A bilge pump weighing 0.34 kg has to stand on the floor of a closed boat hull without a hole being made in that floor. The floor is 5 mm ASA, flat for about 145 mm across the hull.

The pump's foot is 4 mm thick and takes two 4.8 × 19 mm tapping screws, 84 mm apart across the hull. It must come off again through a hatch with a long screwdriver. A tug on its hose, which leaves along the hull 30 mm above the underside of the foot, may pull with 50 N. The place is often under dirty salt water. We make 24 a year.

The screws need something to bite in that isn't the hull, so a block is bonded to the floor and the pump is screwed to the block.

PVC doesn't corrode in bilge water, bonds to ASA with a structural adhesive and holds a tapping screw. The pad is sawn from 30 × 16 mm bar and drilled, with no other work.

The height follows from the screw. Of its 19 mm, 4 mm is in the pump's foot and 15 mm goes into the pad, so a 16 mm pad keeps the tip 1 mm off the floor. The two 3.9 mm pilot holes can then go straight through.

A length of 110 mm leaves 13 mm beyond each screw and fits the flat floor. The bond covers 3,300 mm². A 50 N tug along the hull acts 30 + 16 = 46 mm above the floor and tips the pad over its 30 mm width, so the bond's edge sees 50 × 46 / (110 × 30² / 6) = 0.14 MPa, still little for a structural adhesive.

The model, in CadQuery:

```python
"""Pump pad."""

import cadquery as cq

PILOT = {4.2: 3.4, 4.8: 3.9}  # for tapping screws
PUMP_SCREWS = 84
PUMP_PAD = (110, 30, 16)

result = (
    cq.Workplane("XY")
    .box(*PUMP_PAD, centered=(True, True, False))
    .faces(">Z")
    .workplane(origin=(0, 0, 0))
    .pushPoints([(k * PUMP_SCREWS / 2, 0) for k in (-1, 1)])
    .hole(PILOT[4.8])
)
```
